This part carries the column for a titrator's electrode head, just outside the housing. The datum is the column's axis at the height of the cover's top. The housing's side lies 8.5 mm inboard.

- Column: 30 x 2 mm tube, glued on, foot at 20 mm up. Its foot has a slot, 6.2 mm wide and 7 mm high, facing away from the stirrer, which is 47.5 mm inboard and 73 mm forward. A loose 34 mm tube stands round it.
- A hand knob clamps the part on an M5 stud, 42 mm inboard, ending 25 mm up. An 8 mm nut, 4.7 mm high, sits at the stud's foot.
- Cover rib: 14 to 16.5 mm inboard, 22.6 mm long from front to back, 5 mm high.
- Peg on the housing's side: 7 mm across, 4 mm long, 59 mm down.
- Load: 20 N backward, 216 mm up.
- Wiped with ethanol.
- 1,500 a year, tooling over five years.

The push on the column decides the shape: 20 N x 0.216 m = 4.3 N m, on a foot only 28 mm wide. I don't leave that to the knob. A skirt hangs 64 mm down beside the housing, and a fork in its end straddles the peg, which can take the whole moment with 4.3 / 0.059 = 73 N. The fork is 7.6 mm wide at its mouth and narrows to about 0.1 mm clear on each side of the peg, so it finds its place as the bracket is lowered.

One ABS moulding does all this, with hollow sections and walls of about 1.7 to 3.8 mm. The mould is spread over 7,500 pieces.

Under the knob a tubular pillar stands on the cover, so clamping doesn't bend the foot's top. Its 11.6 mm bore clears the nut. The rib fits between the foot's side walls with 0.1 mm at each end, and stops the bracket swinging round the stud.

A spigot, 40 mm high, fills the column's bore for the glue. A 6 mm key beside it enters the slot and aims the head over the stirrer.

The model, in CadQuery:

```python
"""Bracket.

The origin is on the column's axis at the column's foot, 20 mm above the cover's top; x runs outward, y to the back and z up.
HALF, COVER_TOP, SX, SY, CX, CY, BRACKET_Z and PEG_Z are measured from the whole titrator's origin.
"""

import math
import cadquery as cq

HALF = 150
WALL = 3
THIN_FILLET = 1.2
COVER_TOP = 165
SX = 111
SY = 98
CX = 158.5
CY = 171
BRACKET_Z = 185
KNOB_X = -42
ARM_AT = math.degrees(math.atan2(SY - CY, SX - CX))
TUBE_D = 34
PEG_Z = 106


def cone(r, z0, z1, draft):
    """Radius r at z0, narrowing toward z1 by the draft."""
    height = abs(z1 - z0)
    end = r - height * math.tan(math.radians(draft))
    return cq.Workplane(obj=cq.Solid.makeCone(r, end, height, cq.Vector(0, 0, z0), cq.Vector(0, 0, z1 - z0)))


def slab(x0, x1, y0, y1, z0, z1, draft, r=0):
    """A block with these sides at z0, narrowing toward z1 by the draft."""
    profile = cq.Sketch().rect(x1 - x0, y1 - y0)
    if r:
        profile = profile.vertices().fillet(r)
    plane = cq.Plane(origin=((x0 + x1) / 2, (y0 + y1) / 2, z0), xDir=(1, 0, 0), normal=(0, 0, z1 - z0))
    return cq.Workplane(plane).placeSketch(profile).extrude(abs(z1 - z0), taper=draft)


high = BRACKET_Z - COVER_TOP

# the rooms have their sharp corners rounded, but for those at the height of the mouth
skirt_room = (
    cone(13.4, -WALL, -84, -0.65)
    .cut(slab(-30, -5.6, -30, 30, -84, -WALL, -0.55))
    .edges()
    .filter(lambda e: e.Center().z > -WALL - 1 or (e.Center().z > -83 and e.Center().x < 0))
    .fillet(THIN_FILLET)
)
foot_room = (
    slab(KNOB_X - 11.4, 9, -11.4, 11.4, -high, -WALL, 0.6, 11.3)
    .cut(slab(-7.8, 30, -30, 30, -84, -WALL, -0.55))
    .cut(cone(7.9, -WALL, -high, 0.6).translate((KNOB_X, 0, 0)))
    .edges()
    .filter(lambda e: e.Center().z > -WALL - 1 or (e.Center().z > -high + 1 and e.Center().x > -10))
    .fillet(THIN_FILLET)
)
spigot_room = cone(10.5, 40, 0, 0.6).edges("<Z").fillet(THIN_FILLET)
knob_room = cone(5.8, -high, -WALL, 0.6).edges(">Z").fillet(THIN_FILLET).translate((KNOB_X, 0, 0))
knob_hole = cq.Workplane("XY", origin=(KNOB_X, 0, -WALL)).circle(2.75).extrude(WALL)

bracket = (
    cone(TUBE_D / 2, 0, -84, 0.65)
    .union(slab(KNOB_X - 14, 9, -14, 14, 0, -high, 0.6, 13.9))
    # a web between them closes the skirt, and its fork straddles the peg
    .cut(skirt_room)
    .cut(foot_room)
    .cut(slab(-12, -3, -3.8, 3.8, -84, PEG_Z + 6 - BRACKET_Z, 2.5))
    # the skirt hangs beside the housing
    .cut(slab(-30, HALF + 1.1 - CX, -30, 30, -100, -high, 0.55))
    # spigot and key for the column
    .union(cone(12.85, 0, 40, 0.5))
    .union(slab(-14.6, -12, -3.02, 3.02, 0, 3, 1).rotate((0, 0, 0), (0, 0, 1), ARM_AT))
    .cut(spigot_room)
    .cut(knob_room)
    .cut(knob_hole)
)

result = bracket
```
